- Holds the glass window of a small underwater floodlight on its housing.
- Datum: the front of the housing's round nose, on the lamp's axis; forward is positive.
- Nose: male thread M41 × 1 from −5 to 0. The housing's shoulder lies at −7, and a step of 41.6 mm diameter stands in front of it, up to −6.6.
- Window: toughened glass, 39 mm diameter, 3 mm thick. It sits on the nose and presses an O-ring there.
- The light leaves through a 34 mm circle, which must stay free.
- A flat cover lies 26 mm below the axis. The housing's flat top lies 21 mm above it.
- Proof pressure of 1 bar from inside pushes the window out; 5 m of water presses it in.
- The lamp is the highest point of a crawler driving through sewers, so nothing should catch.
- 200 a year.

The ring must clamp the glass evenly and add little to the lamp's height. Turned from 6061-T6 and anodised black, it is 44 mm outside, so 1.5 mm remains over the thread. It clears the cover below by 4 mm.

At the front a lip 2 mm thick reaches in to 34 mm. It covers 2.5 mm of the glass all round and none of the beam. The window is centred by a 39.1 mm bore only 1 mm long. Behind that, a relief lets the thread tool run out.

The ring is 11.1 mm long and ends 0.9 mm short of the housing's shoulder, and 0.5 mm short of the step in front of it. Glass of 3 mm may be 0.2 mm thinner, and the ring still tightens on the glass alone. A ring 0.4 mm longer would clear the step by only 0.1 mm; with such glass it would stop on the housing and leave the window loose. Proof pressure pushes with about 113 N, little for 5 mm of M41 thread.

The front edge is rounded by 1.5 mm and the outside is smooth. It slides past roots and joints on the way in, but a strap wrench is needed to tighten it. On the way back the rear edge leads, and the ring stands 1 mm above the housing's top. A chamfer of 1 mm brings that edge level with the housing, where one of 0.3 mm would leave 0.7 mm to catch. It thins the wall to 0.5 mm at the very end, behind the nose's thread.

The model, in CadQuery:

```python
"""Floodlight bezel. The lamp's axis is z, forward positive; the front of the housing's nose lies at z = 3."""

import cadquery as cq

RELIEF_W = 1.6
PLAY = 0.05  # of the window in its bore, on each side
LAMP_FRONT = 4
LAMP_M = 41
LAMP_NOSE = 3
LAMP_BORE = 34
RIM_D, RIM_LIP, RIM_ROUND, PANE_D, PANE_T = 44, 2, 1.5, 39, 3

RIM_BACK, RIM_SEAT = 0.9 - LAMP_FRONT, LAMP_NOSE + PANE_T  # the back clears the step on the housing's shoulder by 0.5
RIM_FRONT = RIM_SEAT + RIM_LIP
RIM_RELIEF = (LAMP_NOSE + 0.4, LAMP_NOSE + 0.4 + RELIEF_W)
RIM_INSIDE = [
    (LAMP_BORE / 2, RIM_FRONT),
    (LAMP_BORE / 2, RIM_SEAT),
    (PANE_D / 2 + PLAY, RIM_SEAT),
    (PANE_D / 2 + PLAY, RIM_RELIEF[1]),
    (LAMP_M / 2 + 0.2, RIM_RELIEF[1]),
    (LAMP_M / 2 + 0.2, RIM_RELIEF[0]),
    (LAMP_M / 2, RIM_RELIEF[0]),
    (LAMP_M / 2, RIM_BACK),
]

rim = (
    cq.Workplane("XZ")
    .polyline([(RIM_D / 2, RIM_BACK), (RIM_D / 2, RIM_FRONT), *RIM_INSIDE])
    .close()
    .revolve(360, (0, 0), (0, 1))
)
rim = rim.faces("<Z").edges(cq.selectors.RadiusNthSelector(-1)).chamfer(1)  # the rear chamfer starts level with the housing's top
rim = rim.faces(">Z").edges(cq.selectors.RadiusNthSelector(0)).chamfer(0.3)
rim = rim.faces(">Z").edges(cq.selectors.RadiusNthSelector(-1)).fillet(RIM_ROUND)

result = rim
```
